Needed: 600 pivots a year, six for each outdoor cleaning robot. Each stands on a flat aluminium face and is held from behind by one M6 bolt that reaches in by up to 14 mm. A sprung arm swings on it by a few degrees, on two dry polymer bushes of 10 mm bore. With their flanges, the bushes fill the space from 3 to 27.2 mm above the face, and the flanges are 18 mm across. A DIN 6799 clip for a 9 mm groove keeps the arm on. The arm's roller takes 170 N, 60 mm from the pivot and 26 mm higher than the arm's middle. The spring balances most of this, but leaves about 40 N and a tilting moment of 4.4 N m on the pivot.

The tilting moment decides this part, not the 40 N. Together they bend the root with about 5 N m. A 10 mm journal tapped M6 has a section modulus of 85 mm³, so the stress is under 60 MPa. I use stainless 303. It carries that, and gives the polymer bushes a smooth surface that doesn't corrode.

The foot is 20 mm across and 3 mm high. Its width keeps it from rocking: at 6 kN of bolt tension and a 10 mm radius it takes far more than 5 N m to lift an edge. Its upper face carries the lower bush's flange.

The clip's groove starts at 27.6 mm, which leaves the arm 0.4 mm of end play. The thread is 16 mm deep, for a bolt that enters 14. Journal and groove are turned from the bar, then the foot is faced and tapped.

CAD program (build123d, mm):

```python
"""Pivot stud."""

from functools import cache
from build123d import *

LEAD_IN = 0.5
CLIP_GROOVE, CLIP_T = 9, 1.1  # DIN 6799
TAP_DRILL = {3: 2.5, 4: 3.3, 5: 4.2, 6: 5, 8: 6.8}
THREAD_RUN_OUT = 4
DRILL_POINT = 0.6
STUD_TIP = 2
GROOVE_W = CLIP_T + 0.05
ARM_T = 22.225
PIVOT_D, PIVOT_FOOT_D, PIVOT_FOOT, PIVOT_THREAD = 10, 20, 3, 16
BUSH_FLANGE = 1
ARM_LOW = PIVOT_FOOT + BUSH_FLANGE
ARM_HIGH = ARM_LOW + ARM_T


def half_section(points):
    """A closed outline of (radius, height), to revolve about z."""
    with BuildSketch(Plane.XZ) as section:
        Polygon(*points, align=None)
    return section.sketch


@cache
def tapped_port(size, depth):
    """A blind thread that goes in along +z, with its drilled run-out and point."""
    r, end = TAP_DRILL[size] / 2, depth + THREAD_RUN_OUT
    with BuildPart() as port:
        revolve(half_section([(0, 0), (size / 2, 0), (size / 2, depth), (r, depth), (r, end), (0, end + DRILL_POINT * r)]), Axis.Z)
    return port.part


def clipped_end(d, groove):
    """A journal's end, from its clip's groove on."""
    r, c, end = d / 2, LEAD_IN, groove + GROOVE_W + STUD_TIP
    return [(r, groove), (CLIP_GROOVE / 2, groove), (CLIP_GROOVE / 2, groove + GROOVE_W), (r, groove + GROOVE_W), (r, end - c), (r - c, end),
            (0, end)]


PIVOT_GROOVE = ARM_HIGH + BUSH_FLANGE + 0.4


@cache
def make_pivot_stud():
    r, c = PIVOT_FOOT_D / 2, LEAD_IN
    with BuildPart() as stud:
        revolve(half_section([(0, 0), (r - c, 0), (r, c), (r, PIVOT_FOOT), (PIVOT_D / 2, PIVOT_FOOT), *clipped_end(PIVOT_D, PIVOT_GROOVE)]),
                Axis.Z)
        add(tapped_port(6, PIVOT_THREAD), mode=Mode.SUBTRACT)
    return stud.part


result = make_pivot_stud()
```
